Two disc magnets, 15 × 3 mm, must spin under the top of a bench stirrer at up to 3,250 rpm. This piece holds them on the motor shaft. Measure from the shaft's end, up positive.

- Shaft: 2.0 mm, with a 2.2 mm straight knurl from −1 to −5.
- Magnets: centres 27 mm apart, opposite poles up, upper faces at +1.3. Each weighs 4 g.
- Steel disc under the magnets: 47 × 1.2 mm, upper face at −1.7, centre hole 5.6 mm. It must run centred.
- Housing: top wall at +3.3, surrounding ring 52 mm inside.
- Motor: its boss ends at −6.5; screw heads reach −4.5, no nearer the axis than 6 mm.

Torque is 8 N mm. The magnets' height must come right without adjustment. Indoor air to 40 °C, plus motor warmth. We build 30,000 a year.

Balance and magnet height govern this piece. An ABS moulding is light, and one core can form hub, bore and pockets so that they run true together.

The bore is blind. Its floor lands on the shaft's end and so fixes the magnets' height. At 2.0 mm it grips the 2.2 mm knurl over its full 4 mm, and a 0.3 mm chamfer leads the shaft in. The hub ends 1 mm above the motor's boss and, at 5.5 mm, centres the steel disc.

At 3,250 rpm each magnet pulls outward with 0.004 × 340² × 0.0135 = 6.2 N. Round pockets with walls about 1.4 mm thick take this, so the glue does not have to. The pockets are open above and below, so the magnets stand directly on the steel.

The disc is 47 mm across and only 1.6 mm thick between the pockets, and it clears the ring by 2.5 mm.

CAD program (CadQuery, mm):

```python
"""Carrier. Z = 0 is the face that lies on the steel disc, 1.7 mm below the shaft's end; up is positive."""

import cadquery as cq

HEIGHT = 45
DRAFT = 1
PAD_T = 0.5
PLAY = 0.2
DECK_T = 2.2
ROOT_R = 0.5
DECK = HEIGHT - PAD_T - DECK_T  # the deck's underside
MOTOR_Z = 31
SHAFT_D = 2
SHAFT_L = 8
MAGNET_D, MAGNET_H, MAGNET_PITCH, AIR_GAP = 15, 3, 27, 2  # through 2 of glass, about 7 N mm on a bar of 30 and 11 on one of 40
CARRIER_D, CARRIER_T, CUP_WALL, HUB_D, HUB_DROP = 47, 1.6, 1.4, 5.5, 3.8
CARRIER_Z = DECK - AIR_GAP - MAGNET_H

pocket = (MAGNET_D + PLAY) / 2
magnets = [(-MAGNET_PITCH / 2, 0), (MAGNET_PITCH / 2, 0)]

carrier = cq.Workplane("XY").circle(CARRIER_D / 2).extrude(CARRIER_T)
bosses = (
    cq.Workplane("XY", origin=(0, 0, CARRIER_T))
    .circle(HUB_D / 2)
    .pushPoints(magnets)
    .circle(pocket + CUP_WALL)
    .extrude(MAGNET_H - CARRIER_T, taper=DRAFT)
)
carrier = (
    carrier.union(bosses)
    .edges("%CIRCLE")
    .filter(lambda e: abs(e.Center().z - CARRIER_T) < 0.01 and e.radius() < CARRIER_D / 2 - 0.1)
    .fillet(ROOT_R)
)

hub = cq.Solid.makeCone(HUB_D / 2 - 0.05, HUB_D / 2, HUB_DROP, cq.Vector(0, 0, -HUB_DROP))
carrier = carrier.union(cq.Workplane(obj=hub))

magnet_pocket = cq.Solid.makeCone(pocket + 0.05, pocket, MAGNET_H)
carrier = carrier.cut(cq.Workplane("XY").pushPoints(magnets).eachpoint(magnet_pocket))

# 0.2 under the knurl; its floor lands on the shaft's end and sets the air gap
shaft = (
    cq.Workplane("XY", origin=(0, 0, MOTOR_Z + SHAFT_L - CARRIER_Z))
    .circle(SHAFT_D / 2)
    .extrude(-SHAFT_L)
)
carrier = (
    carrier.cut(shaft)
    .faces("<Z")
    .edges(cq.selectors.RadiusNthSelector(0))
    .chamfer(0.3)
)

result = carrier
```
